Behind a servo motor's winding, this piece carries the rear bearing and houses encoder and plugs. Stations count back from its joint face; x, y and angles are about the shaft, seen from the rear.

- Housing: bore 94 H7, 23 deep; M5 threads at (±45, ±29); a 3 mm dowel at (22.5, −45.8), 4 out.
- Bearing 17 x 40 x 12 from −7 to 5: must slide, carries 174 N, and is pushed forward by a 70 N split wave washer, 40.8 across and 1.9 high (3.55 when free).
- Encoder: 30 mm pilot, face at 11, 56 across, 24 long; M4 screws on a 66 circle at 90, 210 and 330 degrees.
- Sockets from the winding, reaching 5.1: 10 x 32 at radius 33, 255 degrees; 7.5 x 6.5 at radius 35, 45 degrees.
- Two cable ports on top, y = 50: 17 mm, at x = ±16, station 21; M2.5 screws on a 19.8 square.
- Cover at 45: M4 at (±29, ±44.6).
- An earth screw. IP64. Within 100 mm square, and clear of the motor's four mounting bolts, which lie at the corners on a 115 circle.

A deep room with bosses, ribs and windows is a die casting; I take A380 and machine only the fits, faces, ports and screw holes.

A 4 mm bulkhead screens the encoder from the winding's radiation and hot air. It is aluminium and carries the encoder, so it still conducts heat to it. Two windows, 12.5 x 34.5 mm and 12 mm round on the winding's side, let the sockets through.

The bearing's seat has an O-ring groove against creep, and a 41 mm groove that holds the wave washer captive while the shield is slid on. The encoder's pilot is turned in the same bore.

The housing screws clamp 6 mm ears at the bottom of pockets in the sides, so they stay outside the sealed room. The room's top wall is under 5 mm. That is too thin for the port threads, so ribs stand under the inner port screws, and 5 mm corner radii keep the outer ones out of the room. The top is cast with 0.9 mm extra and milled flat for the port seals.

The part in CadQuery (millimetres):

```python
"""Rear shield."""

import math
import cadquery as cq

SQUARE = 100
LAND = 65.5  # width of each flat side
RELIEF_ROOT, RELIEF_R = 50, 20  # corner reliefs for the mounting bolts: depth from the axis, and radius
EDGE_R, LEDGE_R = 1.4, 1.2
REAR_AT = 135
COVER_AT = 180
TIE_X, TIE_Y = 45, 29  # screws of both shields, at 3 N m; they only clamp, and the registers take the side load
TIE_HOLE = 5.3
STOCK = 0.5  # cast on where a face is machined
DRAFT, CORE_DRAFT = 1.5, 3
LEAD_IN = 0.5
RIB_T = 2.5
CAST_R = 1
REGISTER_D, REGISTER_PLAY, REGISTER_L, REGISTER_BORE = 94, 0.01, 6, 88.5  # 94 H7/h6: they centre the rotor in the stator
DOWEL = (22.5, -45.8)
DOWEL_D = 3
DOWEL_PLAY = 0.4
DOWEL_CORED = 4.5
SEAL_DEPTH = 1.15
SEAL_W = 2.1
SEAL_FROM = 2
REAR_BEARING, REAR_BEARING_AT = (17, 24.4, 40, 12), 128  # 6203-2RSL
REAR_BEARING_END = REAR_BEARING_AT + REAR_BEARING[3]
WAVE_HIGH = 1.9
WAVE_GROOVE_D, WAVE_GROOVE_W = 41, 3.8  # it springs into this groove, and stays there while the shield is put on
CREEP_DEPTH = 1.3  # a greased O-ring in each warm aluminium seat keeps the outer ring from creeping; squeezed by 13%, it lets the rear one slide
REAR_CREEP_AT = REAR_BEARING_AT + 4
PHASE_ANGLE = 255
PHASE_R = 33
SENSOR_ANGLE = 45
SENSOR_R = 35
EAR_T, REAR_DRAFT, ROOM_DRAFT = 6, 0.7, 1.3
WING_X, WING_Y, WING_R = 40.4, 23.5, 4.5  # pockets along the sides for the shield's screws
REAR_L = COVER_AT - REAR_AT
TOP_STOCK = 0.9
ROOM_D, ROOM_WALL, ROOM_SIDE, ROOM_TOP, ROOM_R = 89, 4, 38, 49, 3  # encoder room
ROOM_TOP_R = 5  # these corners keep the outer screws of connector and blanking plate out of the sealed room
PAD_W, PAD_Y = 5.4, 41.5  # ribs under the inner screws of connector and blanking plate
BULKHEAD_FROM, REAR_HUB_D, REAR_HUB_AT = 2, 48, 127
ENCODER_AT, PILOT_D = 146, 30
LUG_CIRCLE, LUG_ANGLES, BOSS_D, LUG_THREAD = 66, (90, 210, 330), 9, 4
EARTH_R = 36
EARTH_ANGLE = 150
CORING_D, CORING_DEPTH = 3.6, 8  # under the cover's screws
WINDOW, WINDOW_R, SENSOR_WINDOW = (12.5, 34.5), 3, 12  # through the bulkhead
PORT_X, PORT_AT, PORT_D, PORT_PITCH = 16, 156, 17, 19.8  # M23 receptacle with a 25 mm flange
PORT_DEPTH = 15
PORT_THREAD = 2.5
PORT_TAPPED = 6.2
PORT_DRILLED = 7
COVER_TIE_Y = 44.6
COVER_THREAD = 4
COVER_TAPPED = 11
COVER_DRILLED = 13


def tan(degrees):
    return math.tan(math.radians(degrees))


def polar(radius, degrees):
    return (radius * math.cos(math.radians(degrees)), radius * math.sin(math.radians(degrees)))


def bearing_of(x, y):
    """Direction of a point from the origin, in degrees."""
    return math.degrees(math.atan2(y, x))


SIGNS = [(1, 1), (-1, 1), (-1, -1), (1, -1)]
SIDE_TIES = [(i * TIE_X, j * TIE_Y) for i, j in SIGNS]
COVER_TIES = [(i * TIE_Y, j * COVER_TIE_Y) for i, j in SIGNS]
PORT_SCREWS = [(i * PORT_PITCH / 2, j * PORT_PITCH / 2) for i, j in SIGNS]


def turned(corners):
    """Corners (radius, z) revolved about the axis; a third number rounds that corner."""
    profile = cq.Sketch().polygon([c[:2] for c in [*corners, corners[0]]])
    for x, z, radius in [c for c in corners if len(c) > 2]:
        profile = profile.vertices(cq.NearestToPointSelector((x, z, 0))).fillet(radius).reset()
    return cq.Workplane("XZ").placeSketch(profile).revolve(360, (0, 0, 0), (0, 1, 0))


def placed(tool, points, plane="XY"):
    """Copies of a tool at points of a plane."""
    return cq.Workplane(plane).pushPoints(points).eachpoint(lambda spot: tool.val().moved(spot), True)


# An outline is a list of arcs (x, y, radius, from, to), counterclockwise round the outline; hollow arcs run
# clockwise. Tangent lines join them.


def all_round(quarter):
    """The whole outline from the arcs of its first quadrant."""
    half = [*quarter, *[(-x, y, r, 180 - b, 180 - a) for x, y, r, a, b in reversed(quarter)]]
    return [*half, *[(-x, -y, r, a + 180, b + 180) for x, y, r, a, b in half]]


def on_arc(arc, degrees, z):
    dx, dy = polar(arc[2], degrees)
    return cq.Vector(arc[0] + dx, arc[1] + dy, z)


def drafted(outline, start, end, angle):
    """The outline drawn from z = start to z = end, narrowing by the draft angle."""
    height = abs(end - start)
    inset = height * tan(angle)
    tip = [(x, y, r - math.copysign(inset, b - a), a, b) for x, y, r, a, b in outline]
    near, far, faces = [], [], []
    for i, (x, y, r, a, b) in enumerate(outline):
        following = (i + 1) % len(outline)
        lines = []
        for arcs, z, edges in ((outline, start, near), (tip, end, far)):
            arc = arcs[i]
            edges.append(cq.Edge.makeThreePointArc(on_arc(arc, a, z), on_arc(arc, (a + b) / 2, z), on_arc(arc, b, z)))
            lines.append((on_arc(arc, b, z), on_arc(arcs[following], arcs[following][3], z)))
        # conical side
        radii = (r, tip[i][2]) if start < end else (tip[i][2], r)
        cone = cq.Solid.makeCone(*radii, height, cq.Vector(x, y, min(start, end)), cq.Vector(0, 0, 1), abs(b - a))
        cone = cone.rotate(cq.Vector(x, y, 0), cq.Vector(x, y, 1), min(a, b))
        faces += [f for f in cone.Faces() if f.geomType() == "CONE"]
        # flat side, unless the next arc follows at once
        (p0, p1), (q0, q1) = lines
        if (p1 - p0).Length > 1e-6:
            near.append(cq.Edge.makeLine(p0, p1))
            far.append(cq.Edge.makeLine(q0, q1))
            faces.append(cq.Face.makeFromWires(cq.Wire.makePolygon([p0, p1, q1, q0], close=True)))
    faces += [cq.Face.makeFromWires(cq.Wire.assembleEdges(edges)) for edges in (near, far)]
    return cq.Workplane(obj=cq.Solid.makeSolid(cq.Shell.makeShell(faces)))


def rounded_rectangle(width, height, radius):
    return all_round([(width / 2 - radius, height / 2 - radius, radius, 0, 90)])


def body_outline(wings=False, top=0.0):
    """Four flats and four corner reliefs; with wings, the side pockets of the rear screws too. top: stock on the upper flat."""
    half, land, centre = SQUARE / 2, LAND / 2, (RELIEF_ROOT + RELIEF_R) / math.sqrt(2)
    level = land + EDGE_R
    kink = centre - math.sqrt((RELIEF_R - EDGE_R) ** 2 - (centre - level) ** 2)
    turn = 180 + bearing_of(centre - kink, centre - level)
    if wings:
        side = [(half - EDGE_R, WING_Y - EDGE_R, EDGE_R, 0, 90),
                (WING_X + WING_R, WING_Y + WING_R, WING_R, 270, 180),
                (WING_X - LEDGE_R, land - LEDGE_R, LEDGE_R, 0, 90)]
    else:
        side = [(half - EDGE_R, land - EDGE_R, EDGE_R, 0, 90)]
    quarter = [*side, (kink, level, EDGE_R, 270, turn), (centre, centre, RELIEF_R, turn, 450 - turn),
               (level, kink, EDGE_R, 450 - turn, 180), (land - EDGE_R, half - EDGE_R, EDGE_R, 0, 90)]
    return [(x, y + top * (y == half - EDGE_R), r, a, b) for x, y, r, a, b in all_round(quarter)]


def register_section():
    """What is turned off round the shield's register, which stands on z = 0 and points down."""
    r, far = (REGISTER_D - REGISTER_PLAY) / 2, SQUARE
    floor = REGISTER_D / 2 - SEAL_DEPTH
    steps = [(far, 0), (r, 0), (r, SEAL_FROM), (floor, SEAL_FROM), (floor, SEAL_FROM + SEAL_W), (r, SEAL_FROM + SEAL_W), (r, REGISTER_L - LEAD_IN),
             (r - LEAD_IN, REGISTER_L), (REGISTER_BORE / 2 - 1, REGISTER_L), (REGISTER_BORE / 2 - 1, REGISTER_L + 2), (far, REGISTER_L + 2)]
    return [(radius, -z) for radius, z in steps]


def groove_section(floor, start, end):
    """A groove in a bore, out to the diameter floor."""
    return [(0, start), (floor / 2, start), (floor / 2, end), (0, end)]


def creep_groove(bearing, middle):
    """Floor and flanks of the O-ring's groove in a bearing's seat."""
    return bearing[2] + 2 * CREEP_DEPTH, middle - SEAL_W / 2, middle + SEAL_W / 2


def core_section(diameter, start, end, angle=CORE_DRAFT, round_end=0):
    """A round core that enters at start with that diameter."""
    tip = (diameter / 2 - abs(end - start) * tan(angle), end)
    return [(0, start), (diameter / 2, start), (*tip, round_end) if round_end else tip, (0, end)]


def tapered_pin(diameter, start, end, angle=4):
    """A cast or moulded pin, or the hole that one leaves; the diameter holds at its narrow end."""
    return turned(core_section(diameter + 2 * abs(end - start) * tan(angle), start, end, angle))


def tapped_hole(thread, pitch, tapped, drilled):
    """A blind tapped hole that goes down from z = 0."""
    core = (thread - pitch) / 2
    return turned([(0, 0), (thread / 2, 0), (thread / 2, -tapped), (core, -tapped), (core, -drilled), (0, -drilled - core / tan(70))])


SPRING_SEAT = REAR_BEARING_END + WAVE_HIGH - REAR_AT
ENCODER_SEAT, REAR_HUB = ENCODER_AT - REAR_AT, REAR_HUB_AT - REAR_AT
REAR_SEAT_GROOVES = [creep_groove(REAR_BEARING, REAR_CREEP_AT - REAR_AT), (WAVE_GROOVE_D, SPRING_SEAT - WAVE_GROOVE_W, SPRING_SEAT)]
BOSSES = sorted([*[(a, LUG_CIRCLE / 2) for a in LUG_ANGLES], (EARTH_ANGLE, EARTH_R)])  # angle, and distance from the axis
PORTS = [(i * PORT_X, PORT_AT - REAR_AT) for i in (-1, 1)]


def room_outline():
    """The mouth of the encoder room: it follows the outside, and leaves metal for the cover's screws."""
    r, half, blend = ROOM_D / 2, SQUARE / 2 - ROOM_WALL, 1.5
    y0, x1 = ROOM_SIDE / 2 + blend, ROOM_TOP / 2 + blend
    x0, y1 = math.sqrt((r + blend) ** 2 - y0 ** 2), math.sqrt((r + blend) ** 2 - x1 ** 2)
    first, last = bearing_of(x0, y0), bearing_of(x1, y1)
    return all_round([(half - ROOM_R, ROOM_SIDE / 2 - ROOM_R, ROOM_R, 0, 90),
                      (x0, y0, blend, 270, first + 180),
                      (0, 0, r, first, last),
                      (x1, y1, blend, last + 180, 180),
                      (ROOM_TOP / 2 - ROOM_TOP_R, half - ROOM_TOP_R, ROOM_TOP_R, 0, 90)])


def encoder_seat_outline():
    """The hub, with a rib out to each boss of the encoder and of the earth screw."""
    hub, boss, blend = REAR_HUB_D / 2 - 1, BOSS_D / 2, 1.5
    y = (RIB_T + 1) / 2 + blend
    root, neck = math.sqrt((hub + blend) ** 2 - y ** 2), math.sqrt((boss + blend) ** 2 - y ** 2)
    at_hub, at_boss = bearing_of(root, y), bearing_of(neck, y)
    arcs = []
    for i, (turn, out) in enumerate(BOSSES):
        rib = [(root, -y, blend, 180 - at_hub, 90),
               (out - neck, -y, blend, 90, at_boss),
               (out, 0, boss, at_boss - 180, 180 - at_boss),
               (out - neck, y, blend, -at_boss, -90),
               (root, y, blend, -90, at_hub - 180)]
        arcs += [(*polar(math.hypot(u, v), turn + bearing_of(u, v)), r, turn + a, turn + b) for u, v, r, a, b in rib]
        following = BOSSES[i + 1][0] if i + 1 < len(BOSSES) else BOSSES[0][0] + 360
        arcs.append((0, 0, hub, turn + at_hub, following - at_hub))
    return arcs


def room_core():
    """What the die takes out of the encoder room: all but the encoder's seat and the two ribs under the top."""
    core = (
        drafted(room_outline(), REAR_L + STOCK, EAR_T, ROOM_DRAFT)
        .cut(drafted(encoder_seat_outline(), EAR_T, ENCODER_SEAT + STOCK, CORE_DRAFT))
        .faces("<Z").edges().fillet(CAST_R)
    )
    rib = drafted(rounded_rectangle(PAD_W + 1, 10, 2), EAR_T, REAR_L - 10, ROOM_DRAFT).faces(">Z").edges().fillet(CAST_R)
    for i in (-1, 1):
        core = core.cut(rib.translate((i * (PORT_X - PORT_PITCH / 2), PAD_Y - 0.5 + 5, 0)))
    return core


def rear_shield_casting():
    end, nose = REAR_L + STOCK, REAR_HUB - STOCK
    casting = drafted(body_outline(top=TOP_STOCK), EAR_T, -STOCK, DRAFT)
    casting = casting.union(drafted(body_outline(wings=True, top=TOP_STOCK), EAR_T, end, REAR_DRAFT))
    register, tip = REGISTER_D / 2 + STOCK, -REGISTER_L - STOCK
    casting = casting.union(turned([(0, 0), (register + 1.5, 0), (register + 1.5, -STOCK), (register, -STOCK, CAST_R),
                                    (register - REGISTER_L * tan(CORE_DRAFT), tip), (0, tip)]))
    rim, hub = REGISTER_BORE / 2, REAR_HUB_D / 2
    lean = (BULKHEAD_FROM - nose) * tan(CORE_DRAFT)
    casting = casting.cut(turned([(0, nose), (rim, nose), (rim - lean, BULKHEAD_FROM, 1.5), (0, BULKHEAD_FROM)]))
    casting = casting.union(turned([(0, nose), (hub, nose), (hub + lean, BULKHEAD_FROM, 1), (hub + 2, BULKHEAD_FROM), (hub + 2, BULKHEAD_FROM + 1),
                                    (0, BULKHEAD_FROM + 1)]))
    casting = casting.cut(room_core())
    casting = casting.cut(placed(tapered_pin(CORING_D, -STOCK, CORING_DEPTH, CORE_DRAFT), COVER_TIES))
    casting = casting.cut(placed(tapered_pin(DOWEL_D + DOWEL_PLAY, -STOCK, DOWEL_CORED, CORE_DRAFT), [DOWEL]))
    # cored bores and the windows for the phase socket and the sensor's
    casting = casting.cut(turned(core_section(REAR_BEARING[2] - STOCK, nose, SPRING_SEAT - STOCK, 2.5, CAST_R)))
    casting = casting.cut(turned(core_section(PILOT_D - STOCK, SPRING_SEAT - STOCK, ENCODER_SEAT + STOCK, 4)))
    phase_window = drafted(rounded_rectangle(*WINDOW, WINDOW_R), BULKHEAD_FROM, EAR_T, 5)
    casting = casting.cut(phase_window.translate((PHASE_R, 0, 0)).rotate((0, 0, 0), (0, 0, 1), PHASE_ANGLE))
    sensor_window = turned(core_section(SENSOR_WINDOW, BULKHEAD_FROM, EAR_T, 5))
    return casting.cut(sensor_window.translate((*polar(SENSOR_R, SENSOR_ANGLE), 0)))


seat = REAR_BEARING[2] / 2
top = cq.Plane(origin=(0, SQUARE / 2, 0), xDir=(1, 0, 0), normal=(0, 1, 0))
shield = rear_shield_casting().cut(turned(register_section()))
# bearing seat, the wave washer's shoulder, and the encoder's pilot and face
shield = shield.cut(turned([(0, REAR_HUB - 2), (REAR_HUB_D, REAR_HUB - 2), (REAR_HUB_D, REAR_HUB), (seat + LEAD_IN, REAR_HUB), (seat, REAR_HUB + LEAD_IN),
                            (seat, SPRING_SEAT), (PILOT_D / 2, SPRING_SEAT),
                            (PILOT_D / 2, ENCODER_SEAT - LEAD_IN), (PILOT_D / 2 + LEAD_IN, ENCODER_SEAT), (0, ENCODER_SEAT)]))
for groove in REAR_SEAT_GROOVES:
    shield = shield.cut(turned(groove_section(*groove)))
shield = shield.cut(cq.Workplane(origin=(0, 0, ENCODER_SEAT)).circle(PAD_Y - 0.7).extrude(2))
for face in (cq.Workplane(origin=(0, 0, REAR_L)), cq.Workplane(top)):
    shield = shield.cut(face.box(2 * SQUARE, 2 * SQUARE, 2, centered=(True, True, False)))
shield = shield.cut(cq.Workplane().pushPoints(SIDE_TIES).circle(TIE_HOLE / 2).extrude(EAR_T))
shield = shield.cut(cq.Workplane().pushPoints([polar(r, a) for a, r in BOSSES]).circle(LUG_THREAD / 2).extrude(ENCODER_SEAT))
shield = shield.cut(placed(tapped_hole(COVER_THREAD, 0.7, COVER_TAPPED, COVER_DRILLED), [(x, y, REAR_L) for x, y in COVER_TIES]))
shield = shield.cut(cq.Workplane(top).pushPoints([(x, -z) for x, z in PORTS]).circle(PORT_D / 2).extrude(-PORT_DEPTH))
shield = shield.cut(placed(tapped_hole(PORT_THREAD, 0.45, PORT_TAPPED, PORT_DRILLED),
                           [(x + i, -z + j) for x, z in PORTS for i, j in PORT_SCREWS], top))

result = shield
```
